This small lever sets a panel meter's zero by shifting the outer end of one hairspring. The needle has two equal springs, so it follows by half the lever's angle; it must move at least ±2°.

Datum: the needle's axis at the front face of the bridge on which the lever lies.
- An M1.6 bearing screw stands on the axis, and the lever turns on it. A 4.5 mm wave washer presses on the lever with 3 N.
- The setting screw's axis is 6.5 mm below. The screw has 0.1 mm of play to each side in its hole. Its 1.2 mm pin runs on a 0.8 mm throw and may turn all round.
- The hairspring ends directly above the axis at 3.4 mm radius, between 1.9 and 2.2 mm behind the datum face. It is soldered to the lever, which also carries the meter's 50 µA.
- The bridge's upper edge is 2.8 mm above the axis.

No magnetic material, please; a strong magnet is close by. 2,000 a year.

Solder, current and the magnet nearby all suit brass. The lever is laser cut from 0.3 mm C260, and one tab is bent to reach the spring.

A hub of 6 mm with a 1.8 mm bore turns on the screw and gives the wave washer its full seat. The arm is 3.2 mm wide, with a slot 1.5 mm wide for the pin. The slot lets the pin's centre travel 2 mm along the arm, more than the 1.6 mm it needs for a full turn.

The pin has 0.15 mm of play to each side, so it moves the arm 0.65 mm sideways. The hub on the bearing screw and the setting screw in its hole each have 0.1 mm of play to each side and give way by that much, which leaves asin(0.45 / 6.5) = 3.97°. The needle follows by 1.98°, just short of the 2° asked.

The slot must therefore be cut 1.3 mm wide, not 1.5 mm. The pin then has 0.05 mm of play to each side, the lever turns asin(0.55 / 6.5) = 4.9° and the needle 2.4°.

The tab is 1.6 mm wide. Its inner face stands at 3.4 mm, where the spring ends, and passes the bridge's edge with 0.6 mm clear. It reaches 2.2 mm back, across the spring's width.

CAD program (OpenSCAD, mm):

```openscad
// Zero lever. y points up; z runs backward from the lever's front face,
// so the bridge's front face, the datum, is at z = FOIL_T.

$fn = 96;

FOIL_T = 0.3;
ZERO_Y = -6.5;
ZERO_PIN = 1.2;
ZERO_THROW = 0.8;
SPRING_R = 3.4;
JEWEL_D = 1.6;
TAB_W = 1.6;
TAB_L = 2.2;
eps = 0.01;

// A slot along y, between the centres of its ends.
module slot(y0, y1, width) {
    hull()
        for (y = [y0, y1])
            translate([0, y]) circle(d = width);
}

// Section of a flange bent up at a radius of one thickness, from the start of its bend.
// It laps into the flat by eps.
module bent_edge(outside, high, t) {
    start = outside - 2 * t;
    centre = [start, 2 * t];
    polygon(concat(
        [[start - eps, 0]],
        [for (a = [-90:5:0]) centre + 2 * t * [cos(a), sin(a)]],
        [[outside, high], [outside - t, high]],
        [for (a = [0:-5:-90]) centre + t * [cos(a), sin(a)]],
        [[start - eps, t]]
    ));
}

module lever_outline(tab_end) {
    difference() {
        union() {
            circle(3);
            translate([-TAB_W / 2, 0]) square([TAB_W, tab_end]);
            slot(ZERO_Y - 1, 0, 3.2);
        }
        circle(JEWEL_D / 2 + 0.1);
        slot(ZERO_Y - ZERO_THROW - 0.2, ZERO_Y + ZERO_THROW + 0.2, ZERO_PIN + 0.3);
    }
}

module lever() {
    linear_extrude(FOIL_T) lever_outline(SPRING_R - FOIL_T);
    // the tab holds the front hairspring
    rotate([90, 0, 90])
        linear_extrude(TAB_W, center = true)
            bent_edge(SPRING_R + FOIL_T, TAB_L + FOIL_T, FOIL_T);
}

lever();
```
